One M3 x 6 cap screw, head 5.5 mm across and 3 mm high, helps to key a steel wrist cup inside a nylon forearm. Design what goes under its head. All distances are radii from the wrist axis: the nylon has a flat, 10 mm across, at 26 mm; the cup's threaded wall lies between 20 and 23 mm, with a groove out to 20.7 mm that cuts into the screw's hole; in it locking balls pass at 20.5 mm and must never touch the screw. The wrist's torque, up to about 4 N·m, is shared by four screws, and the clamp of about 500 N must not creep into the nylon. 150 a year, worn daily against sleeves.

Two things set this part: how deep the screw goes, and how widely it presses. A floor 1 mm thick puts the screw's end at 26 + 1 - 6 = 21 mm, so it has 2 mm of thread in the cup and stays 0.5 mm clear of the balls.

At 9.5 mm across with a 3.4 mm hole, the collar presses on 62 mm² of nylon, where the bare head would have 15 mm². The 500 N clamp then gives 8 MPa.

A 6 mm recess takes the head with 0.25 mm all round. The head's top lies 1 + 3 = 4 mm above the flat, so the collar is 4.1 mm high and sinks it by 0.1 mm; a collar of 3.1 mm would leave it 0.9 mm proud, to catch sleeves. The outer edge is bevelled by 1 mm so that they slide over it. The collar is 303 stainless, drilled, counterbored, turned and parted off in one chucking.

The part in CadQuery (millimetres):

```python
"""Stud collar. Spreads the load of the screw that keys the cup against the wrist's torque.
z runs outward along the screw, from 0 on the nylon's flat, 26 mm from the wrist axis."""

import cadquery as cq

STUD_COLLAR_D, STUD_COLLAR_H, STUD_COLLAR_FLOOR, STUD_HOLE, STUD_RECESS = 9.5, 4.1, 1, 3.4, 6
STUD_COLLAR_OUTSIDE = [(STUD_COLLAR_D - 2, STUD_COLLAR_H), (STUD_COLLAR_D, STUD_COLLAR_H - 1), (STUD_COLLAR_D, 0)]
profile = [*STUD_COLLAR_OUTSIDE, (STUD_HOLE, 0), (STUD_HOLE, STUD_COLLAR_FLOOR), (STUD_RECESS, STUD_COLLAR_FLOOR), (STUD_RECESS, STUD_COLLAR_H)]

result = (
    cq.Workplane("XZ")
    .polyline([(d / 2, z) for d, z in profile])
    .close()
    .revolve(360, (0, 0, 0), (0, 1, 0))
)
```
